Please design the windowless one of the two upper rear doors on the reactor cabinet. It guards moving axes and is opened for service. We build 60 a year.

Measure across from the hinge post's inner face, up from the floor, and inward from the door's outer face.

- **Room:** the second door starts at 994 mm across; fixed panels end at 962 and start again at 2,543 mm up.
- **Hinge:** 1,500 mm long, steel, welded on, opening 105°. Its moving flap ends 4 mm across. The foot of its fixed leaf lies 18.15 to 20 mm inward.
- **Head rail:** face 20 mm inward, from 2,510 to 2,570 mm up. The door shuts against it.
- **Guard lock:** magnet poles 952 to 976 mm across and 2,484 to 2,509 mm up, with faces 2.3 mm inward. It must hold the door itself with 250 N.
- **Handle:** a snap-in type for an opening of 26 × 132 mm, centred 912 mm across and 1,485 mm up.

The hinge decides the material: its steel flap is welded on, so the door is of 1.5 mm DC01. The steel also takes the two welded studs that hold the guard lock's armature.

The skin alone would miss the guard lock's 250 N. On a pole face of 24 × 25 mm that pull takes about 1 T, or 0.6 mWb. The skin round the pole's 98 mm edge saturates near 2 T and carries only 98 × 1.5 mm² × 2 T = 0.3 mWb, which pulls with about 60 N. So a steel armature of 28 × 60 × 8 mm behind the skin covers the poles. Its upper and lower ends alone carry 2 × 28 × 8 mm² × 2 T = 0.9 mWb.

The armature sits loosely on two M5 studs, one above the poles and one below, so each takes half the pull. Lock nuts leave it 1.5 mm of play, and the magnet draws it flat against the poles. It is zinc-plated and goes on after the door is painted. The studs end 2.5 mm short of the head rail. The model shows the armature at rest against the skin, without its nuts.

The guard lock's designer is asked to set the pole faces back by 7.7 mm, from 2.3 to 10 mm inward. That leaves 0.5 mm to the resting armature. The two changes must come together: with the poles at 2.3 mm, the armature would strike them and the door wouldn't shut.

The door is a laser-cut tray of 982 × 1,569 mm, folded on all four sides to stiffen the large face. It starts 4 mm from the post, where the hinge flap ends, and leaves 6 mm to the panels above and below.

The flanges differ in depth. The upper and lower ones are 20 mm, so the upper one stops the door on the head rail. The side ones are only 18 mm, because the hinge's fixed leaf fills the space behind the one at the post. All four end 4.5 mm short of the corners, so the bends don't run into each other.

The handle's opening is cut with the blank. No press tool is needed for 60 doors a year.

The part in build123d (millimetres):

```python
"""Reactor plain door."""

import functools
from build123d import *

RIGHT = (1, 0, 0)
BACK = (0, 1, 0)
UP = (0, 0, 1)
CUT = Mode.SUBTRACT
HEAVY_POST_WIDTH = 80
SKIN = 20  # face of the doors to face of the rails
SHEET = 1.5
PANEL_BEND = 3
DOOR_DEPTH = 18
DOOR_GAP = 4
ROW_GAP = 3
HANDLE_HOLE = (26, 132)
LOCK_HOLE = 20

class Leaf:
    """A door from seam to seam; hand 1: the latch is on the right. Heights are from the floor, openings are (x, height, w, h)."""

    def __init__(self, width, low, high, hand, latch, latch_in, latch_z, locks=(), openings=()):
        self.width, self.low, self.high, self.hand = width, low, high, hand
        self.latch, self.latch_in, self.latch_z = latch, latch_in, latch_z
        self.locks, self.openings = locks, openings

BAY_LENGTH = 2455
WAIST_SEAM, HEAD_SEAM = 965, 2540
REACTOR_X0 = BAY_LENGTH
REACTOR_X1 = 4595
REACTOR_LENGTH = REACTOR_X1 - REACTOR_X0
REACTOR_OPENING = REACTOR_LENGTH - 2 * HEAVY_POST_WIDTH
REACTOR_PLAIN_DOOR = Leaf(REACTOR_OPENING / 2, WAIST_SEAM, HEAD_SEAM, 1, HANDLE_HOLE, 78, 1485)
ARMATURE, ARMATURE_IN = (28, 60, 8), (26, 43.5)  # for the guard lock's magnet; its middle, from the seams beside and above the door
ARMATURE_STUDS, ARMATURE_HOLE = (5, 16, 44), 6  # thread, length and pitch
DC01 = "steel DC01"
WHITE = "#f2f2f2 paint"
PIECES = {}


def listed(entry):
    def mark(make):
        make = functools.cache(make)
        folder = make.__name__.removeprefix("make_")
        make.piece = folder.replace("_", " ").capitalize()
        PIECES[make.piece] = entry if "bought" in entry else {"folder": folder, **entry}
        return make
    return mark


def made(material, finish, **more):
    return listed({"material": material, "finish": finish, **more})


def rods(starts, way, d, length, mode=Mode.ADD):
    if starts:
        with Locations(*[Plane(p, z_dir=way) for p in starts]):
            Cylinder(d / 2, length, align=(Align.CENTER, Align.CENTER, Align.MIN), mode=mode)


def drill(starts, way, d, depth):
    rods(starts, way, d, depth, CUT)


@functools.cache
def rounded(w, h, r):
    with BuildSketch() as outline:
        RectangleRounded(w, h, r)
    return outline.face()


def bosses(starts, way, w, h, r, length, mode=Mode.ADD):
    """Bars with round corners; w lies along x, or along y if the bars run along x."""
    extrude([Plane(p, x_dir=BACK if way[0] else RIGHT, z_dir=way) * rounded(w, h, r) for p in starts], length, dir=way, mode=mode)


def openings(cuts, z0, z1):
    """Cuts round (x, y, d) and square (x, y, w, h) openings from z0 to z1."""
    for size in dict.fromkeys(cut[2:] for cut in cuts):
        starts = [(*cut[:2], z0) for cut in cuts if cut[2:] == size]
        if len(size) == 1:
            drill(starts, UP, *size, z1 - z0)
        else:
            bosses(starts, UP, *size, min(2 * (z1 - z0), min(size) / 4), z1 - z0, CUT)


def beside(points, offset):
    """The corners of a line that runs to the left of these."""
    path = [Vector(*p) for p in points]
    lefts = [Vector(a.Y - b.Y, b.X - a.X).normalized() for a, b in zip(path, path[1:])]
    return [tuple(p + (a + b) * (offset / (1 + a.dot(b))))[:2] for p, a, b in zip(path, lefts[:1] + lefts, lefts + lefts[-1:])]


def folded(points, t, plane, r=None):
    """The section of a folded sheet: points are the corners of one face, the metal lies to their left, and r is the inside radius."""
    r = r or t
    path = [Vector(*p) for p in points]
    ways = [(b - a).normalized() for a, b in zip(path, path[1:])]
    other = [Vector(p) for p in beside(points, t)]
    outer_inner = [(p, q) if a.cross(b).Z > 0 else (q, p) for p, q, a, b in zip(path[1:], other[1:], ways, ways[1:])]
    with BuildSketch(plane) as section:
        Polygon(*path, *other[::-1], align=None)
        for radius, bends in zip((r + t, r), zip(*outer_inner)):
            fillet([v for v in section.vertices() if any((Vector(v) - p).length < 0.01 for p in bends)], radius)
    return section.sketch


def flanged(width, depth):
    return [(width / 2, -depth), (width / 2, 0), (-width / 2, 0), (-width / 2, -depth)]


def tray(w, h, depth=SKIN, cuts=(), t=SHEET, side_depth=None):
    """A panel with its face on z = 0 and four flanges folded toward -z."""
    with BuildPart() as panel:
        for plane, across_, along_, flange in ((Plane.XZ, w, h, side_depth or depth), (Plane.YZ, h, w, depth)):
            extrude(folded(flanged(across_, flange), t, plane, PANEL_BEND), along_ / 2 - PANEL_BEND - t, both=True)
        openings(cuts, -t, 0)
    return panel.part


def door_cuts(leaf):
    """The openings of a door, about its middle."""
    edge, mid = leaf.hand * (leaf.width / 2 - leaf.latch_in), (leaf.low + leaf.high) / 2
    cuts = [*leaf.openings, *((edge, z, LOCK_HOLE) for z in leaf.locks), *([(edge, leaf.latch_z, *leaf.latch)] if leaf.latch else [])]
    return [(x, z - mid, *size) for x, z, *size in cuts]


def door(leaf, more=(), t=SHEET):
    """Its upper flange stops it on the head rail; those at its sides clear the hinge."""
    return tray(leaf.width - 2 * DOOR_GAP, leaf.high - leaf.low - 2 * ROW_GAP, SKIN, [*door_cuts(leaf), *more], t, DOOR_DEPTH)


@made(DC01, WHITE)
def make_reactor_plain_door():
    leaf, (w, h, t), (d, length, pitch) = REACTOR_PLAIN_DOOR, ARMATURE, ARMATURE_STUDS
    x, y = leaf.width / 2 - ARMATURE_IN[0], (leaf.high - leaf.low) / 2 - ARMATURE_IN[1]
    studs = [(x, y + k * pitch / 2) for k in (-1, 1)]
    with BuildPart() as panel:
        add(door(leaf))
        bosses([(x, y, -SHEET - t)], UP, w, h, 2, t)  # the armature is loose on its studs, and drawn at rest against the skin; its lock nuts are left out
        drill([(*p, -SHEET - t) for p in studs], UP, ARMATURE_HOLE, t)
        rods([(*p, -SHEET - length) for p in studs], UP, d, length)
    return panel.part


result = make_reactor_plain_door()
```
